A radar arm swings on a vertical 8 mm shoulder screw between two yokes that stick out from a carriage. You have the upper yoke. It holds the screw's upper end and two index plungers that lock the arm straight ahead or 90° to the right.

From the pivot axis, y forward, x right:
- Carriage: a groove across its front, 12.6 mm high, its floor at y = -51. Through it come three M6 screws, at x = -30, 0, 30 and the groove's mid-height, reaching 14.5 mm past the floor. The groove is 90 mm wide.
- Plungers: body thread M12 x 1.5, 12 mm long; the pins must meet a hole in the arm 48 mm from the pivot.
- A 1 mm washer, 24 mm across, separates yoke and arm.

150 N down at the arm's tip pulls the pivot with 930 N, forward or to the right, depending on the arm's position. Height is adjusted at assembly. Outdoors, 12 a year.

The plungers shape this part. They stand 48 mm ahead of the pivot and 48 mm to its right, so a half-round plate of 60 mm radius leaves 6 mm of metal outside each M12 x 1.5 thread. Straight sides run back to the carriage.

It is 12 mm thick. That fills the plungers' thread and leaves 0.6 mm in the groove for setting the height to the arm. I mill it from 6061-T6, ream the pivot hole to 8 mm and chamfer it.

The back edge has three M6 threads, 17 mm deep, so the screws never bottom. With the arm ahead they share 930 N in plain tension. With the arm swung, the same force acts sideways, 51 mm from the groove: 47 N m, which the outer screws take as about 790 N over their 60 mm spacing, while all three share the 930 N across them. M6 is ample in both cases. A powder coat protects the outside, with the fits masked.

The model, in CadQuery:

```python
"""Upper yoke."""

import math
import cadquery as cq

PITCH = {3: 0.5, 4: 0.7, 5: 0.8, 6: 1, 8: 1.25, 10: 1.5, 12: 1.75}  # ISO metric coarse
LEAD_IN = 0.5
TUB_REAR = -76
CELL = 25
COLUMN_FRONT = TUB_REAR + CELL
CARRIAGE_T = 19
CARRIAGE_GAP = 1
CARRIAGE_Y = COLUMN_FRONT + CARRIAGE_GAP
YAW_Y = 18
YAW_PIN = 8
YOKE_R = 60
YOKE_T = 12
YOKE_LET_IN = 2
YOKE_SCREW_X = (-30, 0, 30)
YOKE_TAP = 17
INDEX_R = 48
YOKE_BACK = YAW_Y - (CARRIAGE_Y + CARRIAGE_T - YOKE_LET_IN)


def blind_taps(places, thread, deep):
    """Tapped deep, and drilled three pitches further."""
    pitch = PITCH[thread]
    return places.cboreHole(thread - pitch, thread, deep, deep + 3 * pitch)


def swung(x, y, angle):
    """A point of the arm after it has swung to the right by angle."""
    a = math.radians(-angle)
    return x * math.cos(a) - y * math.sin(a), x * math.sin(a) + y * math.cos(a)


INDEXES = [swung(0, INDEX_R, angle) for angle in (0, 90)]

lug = (
    cq.Workplane("XY")
    .moveTo(-YOKE_R, -YOKE_BACK)
    .lineTo(YOKE_R, -YOKE_BACK)
    .lineTo(YOKE_R, 0)
    .threePointArc((0, YOKE_R), (-YOKE_R, 0))
    .close()
    .extrude(YOKE_T)
    .edges("|Z and <Y")
    .fillet(4)
)
lug = (
    lug.copyWorkplane(cq.Workplane("XY", origin=(0, 0, YOKE_T)))
    .pushPoints([(0, 0)])
    .cskHole(YAW_PIN, YAW_PIN + 2 * LEAD_IN, 90)
    .pushPoints(INDEXES)
    .hole(12)
)
lug = blind_taps(
    lug.copyWorkplane(cq.Workplane("XZ", origin=(0, -YOKE_BACK, YOKE_T / 2)))
    .pushPoints([(x, 0) for x in YOKE_SCREW_X]),
    6,
    YOKE_TAP,
)

result = lug
```
